Keep a cam from wandering along its shaft. The shaft is a hexagon, 19 across flats, with corners that lie within a 22 mm circle. The cam slides on it and carries a spring's load through a roller, so it needs a stop on its outer side only.

From the cam's outer face: the hexagon ends at 2.8 mm, and at 3.0 stands the fixed face of a bearing housing, a ring from 22 to 31 mm in diameter. The needle bearing inside that ring must not be touched.

The part turns with the shaft, slowly while charging and by a quick 120° on closing. It bears only the cam's drift. Lightly greased. There are two in a breaker, so 40,000 a year.

A plain ring is enough: bore 22, outside 25, length 2.8.

The bore rides on the hexagon's corners, so no hexagonal hole is needed. The outside must be larger than 22, or the ring would run against the needle bearing; at 25 it meets the housing's rim with 1.5 mm all round. The length ends level with the hexagon and leaves 0.2 mm to the fixed face, which lets the shaft turn freely yet holds the cam in place.

These sizes are those of a precision steel tube 25 × 1.5. So the ring is only parted off and tumbled, with neither bore nor outside machined. Mild steel, zinc plated, will do for so light a rub.

The model, in CadQuery:

```python
"""Cam collar."""

import cadquery as cq

FRAME_IN = 36
FRAME_T = 4
FRAME_OUT = FRAME_IN + FRAME_T
CAM_BEARING = (22, 16, 12)
CAM_HEX_HALF = FRAME_OUT - CAM_BEARING[2] - 0.2
WHEEL_T = 6
CHARGING_CAM_X = 19

outer = 25
inner = 22
length = CAM_HEX_HALF - CHARGING_CAM_X - WHEEL_T

result = cq.Workplane("XY").circle(outer / 2).circle(inner / 2).extrude(length)
```
